Two of these, one on each side, carry the main hinge of a weight bench above its frame. All positions are from the hinge axis.

The hinge runs in a tube, 34 mm in diameter and 118 long, that is laid in from above once both cheeks are in place. The frame below is 80 mm wide, of flat oval tube whose sides are half-rounds of 20 mm radius. Its front beam, 40 deep, is level, with its axis 91 mm down, and ends 16 mm behind the hinge. Its rear spine, also 40 deep, starts 41.5 mm behind and 58 mm down and falls rearward at 23.5 degrees. A 10 mm cross plate, also 80 wide, stands between the two. Another plate occupies the spine's sides from 30 mm along it.

With a loaded back, each cheek takes 3.8 kN forward and 1.5 kN upward. 4,000 a year.

A flat plate on each side can tie hinge, beam, cross plate and spine together in one weldment. I cut it by laser from 5 mm S355.

The tube has to come in from above, so its 34 mm seat is open: the plate ends 5 mm below the hinge axis and leaves a cradle of about 146 degrees. That locates the tube for welding without a jig pin through it.

From there the plate widens downward to reach past both tubes. Its lower edge is 118 mm down, 7 mm below the beam. The tubes' round sides meet the plate only at mid-depth, so their welds lie in the grooves above and below that line; the cross plate's straight edges take fillets. The rear edge stops about 22 mm along the spine, clear of the plate that starts at 30.

Some 40 mm below the hinge the cheek is 75 mm wide, and 3.8 kN × 40 mm gives about 32 MPa. The lower and rear corners are rounded at 5 and 10 mm.

The part in FreeCAD (millimetres):

```python
"""Cheek."""

import FreeCAD as App
import Part
from FreeCAD import Vector

PLATE = 5
PIVOT_D = 34
CHEEK = [(-18, -5, 0), (2, -118, 5), (40, -118, 5), (70, -45, 10), (18, -5, 0)]

thickness = PLATE

points = [Vector(x, y, -thickness / 2) for x, y, r in CHEEK]
outline = Part.makePolygon(points + points[:1])
cheek = Part.Face(outline).extrude(Vector(0, 0, thickness))
for x, y, r in CHEEK:
    if r:
        corner = Vector(x, y, 0)
        edge = min(cheek.Edges, key=lambda e: e.CenterOfMass.distanceToPoint(corner))
        cheek = cheek.makeFillet(r, [edge])

pivot = Part.makeCylinder(PIVOT_D / 2, 2 * thickness, Vector(0, 0, -thickness))

result = cheek.cut(pivot)
Part.show(result)
```
